- Carries four battery packs in the fuselage of a survey drone: two side by side, two high, each 72 × 200 mm and 2.6 kg. At 3 g they press with 306 N.
- Datum: y = 0 at the rear face of the front bulkhead, x = 0 on the centre line.
- The rear bulkhead's front face is at y 256. Both bulkheads are 4 thick, with slots for 20 × 4 tabs at x ±28.
- Packs stand from y 3 to 203, and out to x ±72.
- A stop wall behind them has 20 × 4 tabs at y 208, x ±28.
- Side walls, 4 thick, have tabs 20 long at x ±77.25, y 53 and 153.
- The landing-gear beam is glued underneath, from y 137 to 197, and pushes up with up to 900 N.
- Fuselage skins: about 150 apart at the front, 195 at y 156, 205 at the rear.
- Dry, -10 to 45 °C; 100 a year.

This floor ties two bulkheads, three walls and both skins together, so its slots matter as much as its strength. Laser-cut 4 mm plywood gives both in one cut, and it glues well to everything round it.

Two 20 mm tabs at each end go through the bulkheads. The long edges follow the skins and stand on them in a fillet of glue, so the packs' 306 N does not hang on the tabs alone. The walls' slots have 0.15 mm of play.

Two windows of 44 × 100 mm save weight. Each lies under a pack and leaves about 14 mm of floor along both sides of it. They end at y 120, 17 mm ahead of the landing-gear beam, because there the floor takes the landing load and has to stay whole.

The part in CadQuery (millimetres):

```python
"""Battery floor. y runs aft from the aircraft's nose: the brief's y = 0 is y = 294 here.
Heights in the code are from the ground, but the plate itself is drawn about z = 0."""

import math
import cadquery as cq

SEAM = 0.09  # half the glue line between two formed halves
SLIP = 0.15  # play of a bonded tube or tab
HULL = [(0, 0, 236, 236, 236, 0), (40, 53, 191, 236, 280, 0), (140, 90, 148, 224, 328, 0), (290, 112, 126, 198, 358, 5),
        (450, 123, 119, 172, 368, 21), (620, 127, 119, 161, 368, 31), (780, 120, 129, 163, 357, 44), (900, 79, 144, 180, 346, 20),
        (1050, 53, 166, 214, 333, 5), (1250, 42, 196, 252, 319, 0), (1430, 39, 214, 268, 312, 0), (1600, 34, 226, 274, 308, 0)]
HULL_FULLNESS, CHINE_HEIGHT = 2.5, 40
HULL_DRAFT = 1.5  # from the seam along back and belly
HULL_WALL = 1.5
PLY = 4
BAY_FRAME_Y = 292
FLOOR_Z, FLOOR_TAB_X, TAB = 144, 28, 20
FLOOR_UNDER = FLOOR_Z - PLY / 2
SPAR_BOX = 46
PACK = (72, 200, 82)
PACK_ROOM = 3
PACK_Y = BAY_FRAME_Y + PLY / 2 + PACK_ROOM + PACK[1] / 2
STOP_Y = 2 * PACK_Y - BAY_FRAME_Y
BOX_X = PACK[0] + 0.25 + PACK_ROOM + PLY / 2
STRAP_PITCH = 100
SPAR_Y = 575


def span(knots, s):
    """The index of the span between knots in which s lies."""
    return min(max(sum(knot <= s for knot in knots) - 1, 0), len(knots) - 2)


def fair(knots, values):
    """The fair curve (a natural spline) through values at knots, as a function."""
    h = [b - a for a, b in zip(knots, knots[1:])]
    rate = [(b - a) / step for a, b, step in zip(values, values[1:], h)]
    upper, rest = [0.0], [0.0]
    for k in range(1, len(h)):
        pivot = 2 * (h[k - 1] + h[k]) - h[k - 1] * upper[-1]
        rest.append((6 * (rate[k] - rate[k - 1]) - h[k - 1] * rest[-1]) / pivot)
        upper.append(h[k] / pivot)
    bend = [0.0]
    for u, r in zip(upper[::-1], rest[::-1]):
        bend = [r - u * bend[0], *bend]

    def at(s):
        k = span(knots, s)
        t = (s - knots[k]) / h[k]
        return (1 - t) * values[k] + t * values[k + 1] - h[k] ** 2 / 6 * t * (1 - t) * ((2 - t) * bend[k] + (1 + t) * bend[k + 1])
    return at


def about(middle, size):
    return middle - size / 2, middle + size / 2


HULL_LINES = [fair([math.sqrt(row[0]) for row in HULL], column) for column in list(zip(*HULL))[1:]]


def hull_spot(y, angle):
    """x and z of the outer skin at y; the angle runs from 0 on the back to pi under the belly."""
    width, belly, widest, back, chine = (line(math.sqrt(y)) for line in HULL_LINES)
    sin, cos = math.sin(angle), math.cos(angle)
    full = (abs(sin) ** HULL_FULLNESS + abs(cos) ** HULL_FULLNESS) ** (-1 / HULL_FULLNESS)
    rise = cos * full * (back - widest if cos > 0 else widest - belly)
    x = sin * full * (width - chine + chine * (1 + (rise / CHINE_HEIGHT) ** 2) ** -1.5)
    return x, widest + rise - x * cos * full * math.tan(math.radians(HULL_DRAFT))


def hull_outline(y, inset=0.0, steps=32):
    """Evenly spaced (x, z) from the back to the belly on the left side, lying inset under the outer skin."""
    fine = [hull_spot(y, math.pi * k / 240) for k in range(241)]
    run = [0.0]
    for a, b in zip(fine, fine[1:]):
        run.append(run[-1] + math.dist(a, b))
    points = []
    for i in range(steps + 1):
        s = run[-1] * i / steps
        k = span(run, s)
        angle = math.pi / 240 * (k + (s - run[k]) / (run[k + 1] - run[k]))
        (x, z), (x0, z0), (x1, z1), (x2, z2) = (hull_spot(y + dy, angle + da) for dy, da in ((0, 0), (0, -0.01), (0, 0.01), (0.01, 0)))
        side = math.hypot(x1 - x0, z1 - z0)
        nx, nz = (z0 - z1) / side, (x1 - x0) / side
        depth = inset * math.hypot(1, ((x2 - x) * nx + (z2 - z) * nz) / 0.01)
        points.append((x - nx * depth if 0 < i < steps else SEAM, z - nz * depth))
    return points


def hull_half(y, z, inset=0.0):
    """Half the width at y and z; nothing above the back or under the belly."""
    points = hull_outline(y, inset, 128)
    return next((a[0] + (b[0] - a[0]) * (z - a[1]) / (b[1] - a[1]) for a, b in zip(points, points[1:]) if a[1] >= z > b[1]), 0)


def waterline(half, y0, y1):
    """The outline of a plate between y0 and y1 whose half width is half(y)."""
    left = [(half(y), y) for y in (y0 + (y1 - y0) * k / 14 for k in range(15))]
    right = [(-x, y) for x, y in left[::-1]]
    knots = list(range(15))
    return (
        cq.Workplane("XY")
        .moveTo(*left[0])
        .spline(left[1:], parameters=knots, includeCurrent=True)
        .lineTo(*right[0])
        .spline(right[1:], parameters=knots, includeCurrent=True)
        .close()
    )


SPAR_FRAME_Y = about(SPAR_Y, SPAR_BOX)
FLOOR_ENDS = (BAY_FRAME_Y + PLY / 2, SPAR_FRAME_Y[0] - PLY / 2)

# its edges stand on the shells, in a fillet of glue
plate = waterline(lambda y: hull_half(y, FLOOR_UNDER, HULL_WALL), *FLOOR_ENDS).extrude(PLY / 2, both=True)

end_tabs = (
    cq.Workplane("XY")
    .pushPoints([(x, y) for x in (-FLOOR_TAB_X, FLOOR_TAB_X) for y in FLOOR_ENDS])
    .box(TAB, 2 * PLY, PLY)
)

tab_slots = (
    cq.Workplane("XY")
    .pushPoints([(-FLOOR_TAB_X, STOP_Y), (FLOOR_TAB_X, STOP_Y)])
    .box(TAB + SLIP, PLY + SLIP, 2 * PLY)
)

box_slots = (
    cq.Workplane("XY", origin=(0, PACK_Y, 0))
    .rarray(2 * BOX_X, STRAP_PITCH, 2, 2)
    .box(PLY + SLIP, TAB + SLIP, 2 * PLY)
)

windows = (
    cq.Workplane("XY")
    .pushPoints([(-PACK[0] / 2, 364), (PACK[0] / 2, 364)])
    .box(44, 100, 2 * PLY)
    .edges("|Z")
    .fillet(12)
)

result = plate.union(end_tabs).cut(tab_slots).cut(box_slots).cut(windows)
```
